Two small cameras watch the deck of a laboratory robot, each from behind a front corner post. We need the piece that carries one. The post's rear face is the datum, 40 mm wide, and the post is hollow with 5 mm aluminium walls. The camera must look to the rear and 40° in towards the middle of the machine, with no tilt up or down. Its back is flat, 24 × 24 mm, and it weighs 18 g with a thin lead. A frame member starts 25 mm above the camera's centre line. From 4 mm behind the datum, a side pane takes up the outer 4 mm of the post's width. Stay within the post's width, and keep the mount itself within 30 mm of the post. The machine is closed and at room temperature, but its arm makes it shake. One mount must serve both sides, turned over. That makes 600 a year.

Almost nothing loads this part; its job is an angle. A wedge with a 26 × 26 mm face at 40° gives the 24 mm camera a full seat to be bonded to. The wedge grows out of a 4 mm base plate, 30 × 46 mm, which stays inside the post's width and ends 2 mm below the frame member. Plate and wedge reach 14 mm outward from the post's middle, which leaves 2 mm to the side pane.

Two M3 screws go through the plate, 18 mm above and below the middle. The wedge ends at 13 mm, so their heads have room beside it. The shape is the same above and below its middle, so turning it over serves the other post.

At 600 a year a mould isn't worth its cost, and milling would need a tilted set-up for the face. Printed in PA12 powder, the slope and the undercut beneath its low edge need no supports. The mounts are painted afterwards.

CAD program (CadQuery, mm):

```python
"""Camera mount. The post's rear face is z = 0; z points to the machine's rear, x to its outside, and y runs along the post."""

import math
import cadquery as cq

SIDES = (-1, 1)

TILT = math.radians(40)
CAMERA_PLACE = cq.Plane(
    origin=(4, 0, 17),
    xDir=(math.cos(TILT), 0, math.sin(TILT)),
    normal=(-math.sin(TILT), 0, math.cos(TILT)),
)

# Base plate with its two screw holes
mount = (
    cq.Workplane("XY", origin=(-1, 0, 0))
    .box(30, 46, 4, centered=(True, True, False))
    .edges("|Z")
    .fillet(4)
    .faces(">Z")
    .workplane(origin=(0, 0, 0))
    .pushPoints([(0, s * 18) for s in SIDES])
    .hole(3.4)
)

# Tilted camera block, trimmed to the plate's rear face and outer side
bounds = cq.Workplane("XY", origin=(-1, 0, 0)).box(30, 46, 40, centered=(True, True, False))
block = cq.Workplane(CAMERA_PLACE).rect(26, 26).extrude(-30).intersect(bounds)

result = mount.union(block)
```
